- Transmits push and pull from an air cylinder to the end cap of a vacuum bellows. Room air surrounds it; only its inner tip sees vacuum.
- Datum: the flange's air face, shaft at rest, inward positive. It travels 24 mm out and 6 mm in.
- Coupling: M10 x 1.25 stud, 18 mm long, tightened to 20 Nm. The shaft end must always stand 20 to 65 mm outside.
- Guide: plastic bush, 16 mm bore, from 8 to 52 mm.
- Fixed bronze nose from 52 to 64 mm with a 12 x 17 mm slot, corners of 3 mm radius. It must take the torque and stop the inward travel with 651 N.
- End cap: seat at 88 mm, 11 H7 socket through to 95.5 mm, welded there to stainless 304.
- Air must pass along the shaft at every position.
- Pull up to 415 N. 300 a year.

Welding to a 304 cap in vacuum calls for 304. The shaft is turned, milled, tumbled to take off burrs, and ground to 15.97 mm for the bush. It stands 33.5 mm out at rest, so between 27.5 and 57.5 in use.

Two flats, 11.92 mm apart, slide in the slot and carry the torque. They are 42 mm long: 12 for the nose plus 30 of travel. Their shoulders meet the nose after 6 mm inward, on 24 mm², so 651 N gives 27 MPa. A cove 0.2 mm deep sinks the shoulders' edges below the ground surface, so they cannot scrape the bush.

Air passes through a groove 3 mm wide and 2.4 mm deep. It starts level with the air face at rest, so at full inward travel its mouth is still 2 mm short of the bush. Its floor lies just outside the 10.97 mm spigot, which stays whole for the weld. The spigot is 7.5 mm long and ends flush with the socket.

The model, in build123d:

```python
"""Shaft. Z runs inward from its outer end, which at rest lies 33.5 mm outside the flange's air face."""

from math import radians, tan
from build123d import *

EDGE = 0.3  # broken edges
DRILL_POINT = 140
FLANGE_T = 11
NECK_H = 10.5
COLLAR_H = 4
BELLOWS_L = 45  # free length
RETRACT = 24
EXTEND = 6
CAP_H = 22
SOCKET_D = 11  # H7
WELL_DEPTH = 1
NOSE_L = 12
SLOT_W = 12
SHAFT_D = 16
STEM_D = SHAFT_D - 0.03  # ground f7 for the bush
SHAFT_OUT = 33.5
DRIVE_M, DRIVE_PITCH = 10, 1.25  # for the floating coupling of an ISO 15552 cylinder of bore 32
DRIVE_THREAD_L, DRIVE_DRILL_L = 18, 23
FLATS_W = SLOT_W - 0.08  # slides in the slot; the shoulders are the stop when extended
COVE_R, COVE_DEPTH = 3, 0.2  # keeps the shoulders' edges off the bush
VENT_W, VENT_DEPTH = 3, 2.4  # groove in the +Y side, at rest inward of the air face; the bellows breathes through it
SPIGOT_D = SOCKET_D - 0.03  # slip fit
BUSH_AT, BUSH_L = 8, 44
FLANGE_H = FLANGE_T + NECK_H + COLLAR_H
CAP_L = CAP_H + COLLAR_H
CAP_AT = FLANGE_H + BELLOWS_L
NOSE_AT = BUSH_AT + BUSH_L
POCKET_DEPTH = NOSE_AT + NOSE_L + RETRACT - CAP_AT
FLATS_L = EXTEND + NOSE_L + RETRACT
STEM_L = SHAFT_OUT + CAP_AT + POCKET_DEPTH
SPIGOT_L = CAP_L - POCKET_DEPTH - WELL_DEPTH
SHAFT_L = STEM_L + SPIGOT_L
ON_BASE = (Align.CENTER, Align.CENTER, Align.MIN)


def rims(part, d, *heights):
    """Edges of diameter d round the axis at these heights."""
    return [e for e in part.edges().filter_by(GeomType.CIRCLE)
            if abs(2 * e.radius - d) < 1e-4 and any((e.arc_center - (0, 0, z)).length < 1e-4 for z in heights)]


def point_length(d):
    return d / 2 / tan(radians(DRILL_POINT / 2))


def tapped_hole(m, pitch, thread_l, drill_l):
    """The room of a blind, countersunk tapped hole that runs up from z = 0."""
    core = m - pitch
    with BuildPart(mode=Mode.PRIVATE) as hole:
        Cylinder(m / 2, thread_l, align=ON_BASE)
        Cylinder(core / 2, drill_l, align=ON_BASE)
        Cone(m / 2 + EDGE, m / 2, EDGE, align=ON_BASE)
        with Locations((0, 0, drill_l)):
            Cone(core / 2, 0, point_length(core), align=ON_BASE)
    return hole.part


with BuildPart() as shaft:
    Cylinder(STEM_D / 2, STEM_L, align=ON_BASE)
    chamfer(rims(shaft, STEM_D, 0, STEM_L), EDGE)
    with Locations((0, 0, STEM_L - FLATS_L)):
        Torus(STEM_D / 2 - COVE_DEPTH + COVE_R, COVE_R, mode=Mode.SUBTRACT)
    with BuildSketch(Plane.XY.offset(STEM_L)):
        Rectangle(SHAFT_D, SHAFT_D)
        Rectangle(FLATS_W, SHAFT_D, mode=Mode.SUBTRACT)
    extrude(amount=FLATS_L, dir=(0, 0, -1), mode=Mode.SUBTRACT)
    with BuildSketch(Plane.ZX.offset(STEM_D / 2 - VENT_DEPTH)):
        SlotCenterPoint(((SHAFT_OUT + SHAFT_L) / 2, 0), (SHAFT_OUT + VENT_W / 2, 0), VENT_W)
    extrude(amount=SHAFT_D, mode=Mode.SUBTRACT)
    Cylinder(SPIGOT_D / 2, SHAFT_L, align=ON_BASE)
    add(tapped_hole(DRIVE_M, DRIVE_PITCH, DRIVE_THREAD_L, DRIVE_DRILL_L), mode=Mode.SUBTRACT)

result = shaft.part
```
